Frame and fixed jaw of clip-on 3D glasses for indoor use, 100,000 a year; sizes are in mm from the filters' hinge axis (x sideways, y rearward, z up). A 1.5 wire turns on the axis, and its arms, from x ±8 downward, must stop when they hang; a U of 0.25 strip, 5.8 wide, clasps wire and frame with 11 N, its lower leg's inner face at z -2.45 and its back at y 2.9, and a nylon 6 lid, 9 x 4.7 inside, closes over both for good. A 1.3 crossbar at y 5.8, z 1 enters from behind, pulls up with up to 17 N a side and must stay, with 3.3 hubs on it out to x ±6.4 and spring legs that slide on at x ±3.45; soft tips, bored 2.35 x 1.05 and 6.5 deep, sit at x ±13.1, y 3.85, mouths at z -17.7, under up to 1.8 N each, and the frame rests on spectacles at z -2.3, astride a nose.

The tips' load bends long, thin prongs, so the material is PA6 with 30 % glass, which also welds to a nylon 6 lid. It is injection moulded and opens front to back: wings and prongs are 1.7 mm thick about one parting plane, and lugs have 0.6° of draft. A slide from above forms two saddles that carry the wire on either side of the strip, and they fill the lid's inside for the weld.

Shoulders at y 0.75 stop the hanging arms. The shelf is notched for the strip, and a 10° ramp leads the spring legs on.

Hooks with 1.5 mm seats take the crossbar's upward pull. A post beside each is moulded lying and heat-formed upright once the bar is in. Ledges about 0.1 mm under the hubs catch a downward push. They end at x ±8.8, level with the hooks' outer sides and 0.6 mm clear of the posts. Run out to the posts' middle at x ±10.3, a ledge would take in 0.9 mm of its post's 1.8 mm width as far back as y 7.2, while the bend starts at y 5.8, and the post couldn't bend cleanly.

The prongs, 2.8 mm wide, end in 2.6 x 1.3 mm tongues with a ring 0.3 mm larger, which holds the stretched tips.

CAD program (CadQuery, mm):

```python
"""Body, finished: its posts stand, and its saddles are flush with the cover's inside.

With moulded = True it is as it leaves the mould: its posts still lie and its saddles have their stock for the weld.
"""

from math import pi, radians, sin
import cadquery as cq

PLAY = 0.2  # in both pivots
DRAFT = 0.6
BAR_D = 1.5
PARTING_Y, FRAME_T, EDGE_R = 3.85, 1.7, 0.4  # middle plane, thickness and edges of wings and prongs
BASE_TOP, BASE_BOTTOM = -BAR_D / 2, -2.7  # the carrier's bar lies on the shelf
SHELF_HALF, SHELF_FRONT = 5, -2.2
SADDLE_TOP, SADDLE_GAP, BEARING_Y = 1.5, 0.05, 0.07  # the bar's bearings, with their play at the rear; they locate the cover
WELD_TOP, WELD_SHEAR = 0.8, 0.2  # up to here the saddles are so much over the cover's inside, and melt into it
RAMP_Y, RAMP_SLOPE = 2, 10  # leads the clamp spring's tails on to the shelf
SHOULDER_HALF, SHOULDER_R = 10.6, 1.5
WING_HALF, WING_BOTTOM = 26, -2.3
PAD_LENGTH, PAD_BACK, PAD_HEEL_R, PAD_END_R = 5.6, 10, 2.6, 1
PRONG_X, PRONG_W, PRONG_END = 13.1, 2.8, -17.7
ARCH = [(3.5, BASE_BOTTOM), (9.3, -5.2), (11.5, -11)]  # over the nose
HAUNCH = [(13.8, -5), (14.4, -3.3), (16, BASE_BOTTOM)]  # from prong to wing
TONGUE_W, TONGUE_T, TONGUE_LENGTH = 2.6, 1.3, 6.5  # inside the front tips
HOOK_X, HOOK_W, HOOK_TOP, HOOK_BACK, HOOK_TIP = 7.7, 2.2, 2.9, 7.2, 6.7
POST_X, POST_W, POST_T, POST_TOP = 10.3, 1.8, 1.5, 1.7  # the posts stand behind the crossbar
COVER_HALF = 5.2
COVER_FRONT = -2.4
COVER_BACK = 3.7
COVER_R = 0.2
COVER_WALL = 0.7
LEAF_T = 0.25
LEAF_W = 5.8
LEAF_R = 1
LEAF_TIP, LEAF_BACK, LEAF_BOTTOM, LEAF_GAP = -1.3, 2.9, -2.45, 0.1
PIVOT = cq.Vector(0, 5.8, 1)
LEVER_D = 1.3
CHEEK_X = 3.85
BARB, BARB_LENGTH = 0.3, 0.6  # each prong ends in a ring so much thicker, over which its tip is stretched
NOTCH_W, NOTCH_FLOOR = LEAF_W + 2 * LEAF_GAP, LEAF_BACK - LEAF_T - LEAF_GAP
SEAT_R = (LEVER_D + PLAY) / 2
BASE_MIDDLE = (BASE_TOP + BASE_BOTTOM) / 2


def leaf_notch():
    # room in the shelf for the flip spring's back and lower leg, open to the rear
    floor, tip, below = NOTCH_FLOOR, LEAF_TIP - LEAF_GAP, BASE_BOTTOM - 1
    return (
        cq.Workplane("YZ")
        .moveTo(floor, 0)
        .lineTo(floor, LEAF_BOTTOM + LEAF_R)
        .tangentArcPoint((floor - LEAF_R, LEAF_BOTTOM), relative=False)
        .lineTo(tip, LEAF_BOTTOM)
        .lineTo(tip, below)
        .lineTo(PIVOT.y, below)
        .lineTo(PIVOT.y, 0)
        .close()
        .extrude(NOTCH_W / 2, both=True)
    )


def lug(x, width, top, bottom, back):
    """A drafted block that runs back from the bridge's middle plane."""
    length = back - PARTING_Y
    plane = cq.Plane(origin=(x, PARTING_Y, (top + bottom) / 2), xDir=(1, 0, 0), normal=(0, length, 0))
    outline = cq.Sketch().rect(width, top - bottom).vertices().fillet(COVER_R)
    return cq.Workplane(plane).placeSketch(outline).extrude(abs(length), taper=DRAFT)


def hook():
    """Stands in front of the crossbar and reaches over it."""
    y, z = PIVOT.y, PIVOT.z
    seat = (
        cq.Workplane("YZ", origin=(HOOK_X, 0, 0))
        .moveTo(y - SEAT_R, z)
        .lineTo(y - SEAT_R, BASE_BOTTOM)
        .lineTo(HOOK_BACK, BASE_BOTTOM)
        .lineTo(HOOK_BACK, HOOK_TOP - EDGE_R)
        .lineTo(HOOK_TIP, z + SEAT_R)
        .lineTo(y, z + SEAT_R)
        .tangentArcPoint((y - SEAT_R, z), relative=False)
        .close()
        .extrude(HOOK_W, both=True)
    )
    return (
        lug(HOOK_X, HOOK_W, HOOK_TOP, BASE_MIDDLE, HOOK_BACK)
        .union(lug(HOOK_X, HOOK_W, HOOK_TOP, BASE_MIDDLE, PARTING_Y - FRAME_T / 2))
        .cut(seat)
    )


def post(moulded):
    """Moulded lying, and heat-formed upright once the crossbar is under the hooks."""
    y, z = PIVOT.y + SEAT_R + POST_T / 2, BASE_TOP - POST_T / 2
    if moulded:
        length = (y - PARTING_Y) + (POST_TOP - z) - (2 - pi / 2) * POST_T
        return lug(POST_X, POST_W, BASE_TOP, BASE_TOP - POST_T, PARTING_Y + length)
    return (
        cq.Workplane("YZ", origin=(POST_X, 0, 0))
        .moveTo(PARTING_Y, BASE_TOP)
        .lineTo(y - POST_T, BASE_TOP)
        .tangentArcPoint((y - POST_T / 2, z + POST_T), relative=False)
        .lineTo(y - POST_T / 2, POST_TOP)
        .lineTo(y + POST_T / 2, POST_TOP)
        .lineTo(y + POST_T / 2, z + POST_T)
        .tangentArcPoint((y - POST_T, z - POST_T / 2), relative=False)
        .lineTo(PARTING_Y, z - POST_T / 2)
        .close()
        .extrude(POST_W / 2, both=True)
    )


def rest_pad():
    """The end of a wing, which lies on top of the spectacles."""
    front, thinning = PARTING_Y - FRAME_T / 2, (PAD_BACK - PARTING_Y) * sin(radians(DRAFT))
    side = (
        cq.Workplane("YZ")
        .polyline([
            (front, WING_BOTTOM), (PARTING_Y, WING_BOTTOM), (PAD_BACK, WING_BOTTOM + thinning),
            (PAD_BACK, BASE_TOP - thinning), (PARTING_Y, BASE_TOP), (front, BASE_TOP),
        ])
        .close()
        .extrude(WING_HALF)
    )
    return (
        cq.Workplane("XY", origin=(WING_HALF - PAD_LENGTH, front, WING_BOTTOM))
        .box(PAD_LENGTH, PAD_BACK - front, BASE_TOP - WING_BOTTOM, centered=False)
        .edges("|Z and >Y").fillet(PAD_HEEL_R)
        .edges("|Z and <Y and >X").fillet(PAD_END_R)
        .faces("|Z").edges().fillet(EDGE_R)
        .intersect(side)
    )


def room(grow, top):
    """The cover's inside, filled from the shelf's middle up to the given height."""
    depth = COVER_BACK - COVER_FRONT - 2 * COVER_WALL
    plan = (
        cq.Sketch()
        .rect(2 * (COVER_HALF - COVER_WALL + grow), depth + 2 * grow)
        .vertices()
        .fillet(EDGE_R + grow)
    )
    return (
        cq.Workplane("XY", origin=(0, (COVER_FRONT + COVER_BACK) / 2, BASE_MIDDLE))
        .placeSketch(plan)
        .extrude(top - BASE_MIDDLE)
    )


def saddles(shear):
    # the bar's two bearings, on to which the cover is shear welded
    between = cq.Workplane("XY", origin=(0, 0, BASE_MIDDLE)).box(NOTCH_W, 2 * COVER_BACK, 2 * COVER_BACK)
    bearing = cq.Workplane("XY", origin=(0, BEARING_Y, BASE_MIDDLE)).box(2 * COVER_HALF, BAR_D + PLAY, 2 * COVER_BACK)
    return room(-SADDLE_GAP, SADDLE_TOP).union(room(shear, WELD_TOP)).cut(between).cut(bearing)


moulded = False

inner, outer, wing = PRONG_X - PRONG_W / 2, PRONG_X + PRONG_W / 2, WING_HALF - PAD_LENGTH / 2
# half the bridge, a wing and a front prong
body = (
    cq.Workplane("XZ", origin=(0, PARTING_Y, 0))
    .spline(ARCH, tangents=[(1, 0), (inner - ARCH[2][0], PRONG_END - ARCH[2][1])])
    .lineTo(inner, PRONG_END)
    .lineTo(outer, PRONG_END)
    .lineTo(*HAUNCH[0])
    .threePointArc(HAUNCH[1], HAUNCH[2])
    .lineTo(WING_HALF - PAD_LENGTH, WING_BOTTOM)
    .lineTo(wing, WING_BOTTOM)
    .lineTo(wing, BASE_TOP)
    .lineTo(0, BASE_TOP)
    .lineTo(0, BASE_BOTTOM)
    .close()
    .extrude(FRAME_T / 2, both=True)
    .faces("|Y").edges("not (<X or >X or <Z)").fillet(EDGE_R)
)
tongue = (
    cq.Workplane("XY", origin=(PRONG_X, PARTING_Y, PRONG_END - TONGUE_LENGTH))
    .slot2D(TONGUE_W, TONGUE_T)
    .extrude(TONGUE_LENGTH)
)
barb = (
    cq.Workplane("XY", origin=(PRONG_X, PARTING_Y, PRONG_END - TONGUE_LENGTH))
    .slot2D(TONGUE_W + BARB, TONGUE_T + BARB)
    .extrude(BARB_LENGTH)
)
# the ledge takes the tab's hubs when the thumb presses them down, and ends level with the hook, clear of the post's bend
ledge_end = HOOK_X + HOOK_W / 2
ledge = lug((CHEEK_X + ledge_end) / 2, ledge_end - CHEEK_X, BASE_TOP, WING_BOTTOM, HOOK_BACK)
for piece in (tongue, barb, rest_pad(), hook(), ledge, post(moulded)):
    body = body.union(piece)
body = body.mirror("YZ", union=True)

# shoulders, on which the carrier's arms stop, and the shelf under the cover
for half, front, corner in ((SHOULDER_HALF, BAR_D / 2, SHOULDER_R), (SHELF_HALF, SHELF_FRONT, EDGE_R)):
    block = (
        cq.Workplane("XZ", origin=(0, PARTING_Y, BASE_MIDDLE))
        .rect(2 * half, BASE_TOP - BASE_BOTTOM)
        .extrude(PARTING_Y - front, taper=DRAFT)
        .faces("<Y").edges("<X or >X").fillet(corner)
    )
    body = body.union(block)
body = body.union(saddles(WELD_SHEAR if moulded else 0))

# ramp for the clamp spring's tails
ramp = (
    cq.Workplane("YZ")
    .moveTo(RAMP_Y, BASE_TOP)
    .polarLine(PIVOT.y, -RAMP_SLOPE)
    .vLineTo(SADDLE_TOP)
    .hLineTo(RAMP_Y)
    .close()
    .extrude(CHEEK_X, both=True)
)
result = body.cut(ramp).cut(leaf_notch())
```
